The rod carries the push and pull of an air cylinder to a tool. All positions are from its tip, with the rod retracted; 5,000 a year.

- Tool: M10 screw, entering up to 15 mm. The rod must be held against turning while it is tightened.
- Guide: 20 mm bush. The rod seal's wiper touches from 9.3 mm and needs a smooth, round, hard surface in dusty air.
- Magnet holder: 14 mm hole, from 77.4 to 81 mm. Its front face must seat squarely on the rod.
- Piston: 14 mm socket from 81 to 87.5 mm, sealed to the rod by an 11.5 x 1.5 mm O-ring. The socket's first 1 mm is a lead-in.
- An M8 screw from behind, ending at 74.2 mm, clamps piston and holder to the rod with 12 kN.
- Loads: 3.1 kN thrust; 7 kN pull at the outer stop and 7 kN push at the inner one.

C45 takes the thread loads, and hard chrome gives the seal its surface. The rod is turned, then shaft and spigot are ground in one holding so that the piston runs true to the bush. Both tapped holes open in 60° centres for that grinding.

The shaft is ground to 19.93 mm, and 0.02 mm of chrome all round brings it to 19.97 mm, an f8 running fit in the bush. Two flats, 17 mm across, take a spanner. They run out by 8.4 mm, ahead of the wiper.

At 77.4 mm the shaft steps down to a 13.96 mm spigot. The shoulder seats the holder, and a 13.5 mm neck gives the grinding wheel room. The spigot ends at 87 mm, 0.5 mm short of the socket floor, so the screw clamps the parts and not the spigot's end.

The O-ring groove leaves an 11.7 mm root around the M8 thread. Even with the whole clamp force there, 12 kN/57 mm² = 210 MPa.

CAD program (CadQuery, mm):

```python
"""Piston rod."""

from math import radians, tan
import cadquery as cq

STROKE = 50
TRAVEL = STROKE + 0.4  # from stop to stop: the stroke is held to +1 / 0
EDGE = 0.3  # broken edges
LEAD_ANGLE = 30  # cones that lead a seal in
LEAD = 1 / tan(radians(LEAD_ANGLE))  # their length for each mm of radius
LONG_LEAD_IN = 1
DRILL_ANGLE = 140
GLAND_DEPTH, GLAND_WIDTH = 1.15, 2
LENGTH = 96
RING_AT = 3.5
RING_THICKNESS = 2.5
COVER_AT = RING_AT + RING_THICKNESS
BOSS_HEIGHT = 5
BOSS_AT = COVER_AT - BOSS_HEIGHT
COVER_LENGTH = 18
COVER_END_AT = BOSS_AT + COVER_LENGTH
REAR_THICKNESS, REAR_RECESS = 7, 2
REAR_AT = LENGTH - REAR_RECESS - REAR_THICKNESS
PISTON_LENGTH = 14
PISTON_AT = REAR_AT - PISTON_LENGTH
SOCKET_DEPTH = 6.5
SCREW_D = 8
SCREW_PITCH = 1.25
SHOULDER_AT = COVER_END_AT + TRAVEL
ROD_D = 20
ROD_PLAY = 0.07  # f8 once it is chromed
ROD_OUT = 8
TIP_CHAMFER = 0.8
FLATS, FLAT_LENGTH = 17, 7.5  # for a 17 mm spanner
TIP_THREAD, TIP_PITCH, TIP_MOUTH = 10, 1.5, 11
CENTRE_ANGLE = 60  # both holes open in a centre, on which the rod is ground
TIP_THREAD_DEPTH, TIP_DRILL_DEPTH = 15, 20
SPIGOT_D, SPIGOT_PLAY = 14, 0.04
SPIGOT_GAP = 0.5  # at its end, so that the screw clamps piston and magnet holder to the shoulder
SPIGOT_LENGTH = PISTON_AT - SHOULDER_AT + SOCKET_DEPTH - SPIGOT_GAP
SPIGOT_GLAND_AT = PISTON_AT + 2
NECK_D, NECK_WIDTH = 13.5, 1.5  # grinding relief at the shoulder
SCREW_THREAD_DEPTH, SCREW_DRILL_DEPTH = 17, 21
ROD_SHOULDER = ROD_OUT + SHOULDER_AT
ROD_LENGTH = ROD_SHOULDER + SPIGOT_LENGTH


def turned(line):
    """Revolves a closed line of (diameter, z) about z."""
    half_section = cq.Workplane("XZ").polyline([(d / 2, z) for d, z in line]).close()
    return half_section.revolve(360, (0, 0, 0), (0, 1, 0))


def groove(root, over, start, width):
    """The section of a square groove between two diameters."""
    return [(root, start), (over, start), (over, start + width), (root, start + width)]


def tapped_hole(thread, pitch, mouth, thread_depth, drill_depth, face=0, way=1):
    """The section of a countersunk blind tapped hole that enters at z = face."""
    core = thread - pitch
    point = core / 2 / tan(radians(DRILL_ANGLE / 2))
    line = [
        (0, 0),
        (mouth, 0),
        (thread, (mouth - thread) / 2 / tan(radians(CENTRE_ANGLE / 2))),
        (thread, thread_depth),
        (core, thread_depth),
        (core, drill_depth),
        (0, drill_depth + point),
    ]
    return [(d, face + way * depth) for d, depth in line]


SHAFT_D, SPIGOT_SHAFT = ROD_D - ROD_PLAY, SPIGOT_D - SPIGOT_PLAY
ROD_SHAFT = [
    (SHAFT_D - 2 * TIP_CHAMFER, 0),
    (SHAFT_D, TIP_CHAMFER * LEAD),
    (SHAFT_D, ROD_SHOULDER - EDGE),
]
ROD_SPIGOT = [
    (SHAFT_D - 2 * EDGE, ROD_SHOULDER),
    (SPIGOT_SHAFT, ROD_SHOULDER),
    (SPIGOT_SHAFT, ROD_LENGTH - LONG_LEAD_IN),
    (SPIGOT_SHAFT - 2 * LONG_LEAD_IN / LEAD, ROD_LENGTH),
]
SCREW_MOUTH = SCREW_D + 2 * EDGE

# the flats run out in a ramp
flat = (
    cq.Workplane("XZ")
    .polyline([
        (FLATS / 2, 0),
        (ROD_D / 2, 0),
        (ROD_D / 2, FLAT_LENGTH + (ROD_D - FLATS) / 2 / LEAD),
        (FLATS / 2, FLAT_LENGTH),
    ])
    .close()
    .extrude(ROD_D / 2, both=True)
)

rod = (
    turned([(0, 0), *ROD_SHAFT, *ROD_SPIGOT, (0, ROD_LENGTH)])
    .cut(turned(groove(SPIGOT_D - 2 * GLAND_DEPTH, SPIGOT_D, ROD_OUT + SPIGOT_GLAND_AT, GLAND_WIDTH)))
    .cut(turned(groove(NECK_D, SPIGOT_D, ROD_SHOULDER, NECK_WIDTH)))
    .cut(turned(tapped_hole(TIP_THREAD, TIP_PITCH, TIP_MOUTH, TIP_THREAD_DEPTH, TIP_DRILL_DEPTH)))
    .cut(turned(tapped_hole(SCREW_D, SCREW_PITCH, SCREW_MOUTH, SCREW_THREAD_DEPTH, SCREW_DRILL_DEPTH, ROD_LENGTH, -1)))
    .cut(flat)
    .cut(flat.mirror("YZ"))
)

result = rod
```
